Cover one side of the aluminium block that houses a robot's swing gear. The side is flat, 80 mm deep and 140 mm high. End caps on the block's top and bottom are fitted first and stand out 4 mm past this side over its whole depth, so the cover goes in between them, where they are 140 mm apart.

With the front edge and mid-height as datums, a 4 mm hole into the gear room opens at depth 35, height 0. It is used for a setting pin during assembly. Afterwards it must be covered against dirt and grease, but not sealed airtight, since the gear room breathes.

Four M4 threads, 7.5 mm deep, are ready at depths 12 and 68, heights +45 and −45. The screws are button heads, 10 mm long. The cover carries no load. It must not overhang the block, and it is wiped with alcohol. Forty a year are needed.

Nothing loads this piece, so it is a flat plate that lies metal to metal on the block. Without a gasket the small hole is shielded but can still breathe.

I cut it by laser from 4 mm 6061 sheet. At that thickness the 10 mm screws enter the block by 6 mm, which is one and a half diameters of thread and stays short of the 7.5 mm limit. A 2 mm plate would let them bottom.

The outline is as deep as the block's side, 80 mm, with 1 mm corner radii, so nothing overhangs. At the side's full height of 140 mm it would have no play between the end caps, and a plate cut slightly over size wouldn't go in. So it is 139.4 mm high, which leaves 0.3 mm at each end. The four holes are 4.5 mm, the usual clearance for M4, and come from the same laser cut. Anodising gives a surface that stands wiping.

The part in FreeCAD (millimetres):

```python
"""Side plate."""

import FreeCAD as App
import Part
from FreeCAD import Vector

CLEAR = {2.5: 2.9, 3: 3.4, 4: 4.5, 5: 5.5, 6: 6.6, 8: 9, 10: 11}
BODY_SHORT = 70
BODY_D = 80
END_PLAY = 0.3  # between the plate and each end cap
SIDE_PLATE_T, SIDE_SCREWS = 4, [(y, z) for y in (12, BODY_D - 12) for z in (-45, 45)]

half_length = BODY_SHORT - END_PLAY
plate = Part.makeBox(BODY_D, 2 * half_length, SIDE_PLATE_T, Vector(0, -half_length, 0))
corners = [e for e in plate.Edges if abs(e.CenterOfMass.z - SIDE_PLATE_T / 2) < 1e-3]
plate = plate.makeFillet(1, corners)

for y, z in SIDE_SCREWS:
    plate = plate.cut(Part.makeCylinder(CLEAR[4] / 2, SIDE_PLATE_T + 2, Vector(y, z, -1)))

result = plate
Part.show(result)
```
